The fine-focus knobs of a microscope are moulded in ABS, and each needs a core that fixes it to a 3 mm steel shaft and can be released again with a hex key through a 3.4 mm hole in the knob's side. The shaft has a flat 4 mm long, 1.1 mm from its axis; measured from the middle of that flat, the knob's end wall begins 3.5 mm outward, and at one of the two knobs a coil spring 8.6 mm across pushes outward with 9 N on the core's inner end, 3 mm inward. Turning takes up to 14 N mm, and 6,000 cores are needed a year.

A set screw tightened again and again would strip a thread in ABS, so the core is turned from brass and the knob is moulded round it.

It is a cylinder, 10 mm across and 6.5 mm long, with a knurl at its outer end. The length fills the space between the spring and the knob's end wall, and the set screw passes the 9 N on to the shaft. The 10 mm diameter gives the 8.6 mm spring a full seat. It also leaves about 3.5 mm of brass for the thread, and an M3 x 4 set screw on the flat ends almost level with the outside.

The M3 hole lies 3 mm from the inner end, over the middle of the shaft's flat and in line with the key hole. The bore is 3.05 mm, so the knob slides on by hand. At the outer surface the ABS has to hold only 14 / 5 = 2.8 N against turning. But if that surface were smooth, only the ABS's shrinkage would grip it, which slackens with time, and nothing else would keep the knob from slipping round on the core or being pulled off it. So the core has a diamond knurl of 0.5 mm pitch, 0.2 mm deep and 10 mm across its tips, on the last 1.5 mm at its outer end; the rest stays smooth, so that the mould's pin for the key hole can seal round the M3 hole.

The part in OpenSCAD (millimetres):

```openscad
// Fine hub.

$fn = 96;

COARSE_3 = 0.5;  // ISO pitch

FINE_D = 3;
FINE_HUB_D = 10;
FINE_HUB_L = 6.5;
FINE_SCREW_AT = FINE_HUB_L / 2 - 0.25;  // from the hub's lower end

KNURL_L = 1.5;  // at the hub's upper end, clear of the key hole's pin
KNURL_PITCH = 0.5;
KNURL_DEPTH = 0.2;
KNURL_GROOVES = round(PI * FINE_HUB_D * cos(30) / KNURL_PITCH);  // each way

eps = 0.01;

// A drilled hole: depth at full size, the length that is tapped.
module hole(d, depth, tap, pitch) {
    r = d / 2;
    core = r - pitch / 2;
    rotate_extrude()
        polygon([
            [0, -1], [r, -1],
            [r, tap], [core, tap],
            [core, depth], [0, depth + 0.6 * core]
        ]);
}

// The grooves of a diamond knurl, 30 degrees to either side of the axis.
module knurl() {
    for (k = [0 : KNURL_GROOVES - 1], side = [-1, 1])
        rotate([0, 0, 360 * k / KNURL_GROOVES])
            translate([FINE_HUB_D / 2, 0, FINE_HUB_L - KNURL_L / 2])
                rotate([30 * side, 0, 0])
                    translate([0, 0, -KNURL_L / 2])
                        linear_extrude(height = 1.5 * KNURL_L)
                            polygon([
                                [-KNURL_DEPTH, 0], [0, -KNURL_DEPTH],
                                [KNURL_DEPTH, 0], [0, KNURL_DEPTH]
                            ]);
}

difference() {
    cylinder(d = FINE_HUB_D, h = FINE_HUB_L);

    knurl();  // the knob's ABS fills it

    translate([0, 0, -eps])
        cylinder(r = FINE_D / 2 + 0.025, h = FINE_HUB_L + 2 * eps);

    translate([FINE_HUB_D / 2, 0, FINE_SCREW_AT])
        rotate([0, -90, 0])
            hole(d = 3, depth = 6.8, tap = 6, pitch = COARSE_3);
}
```
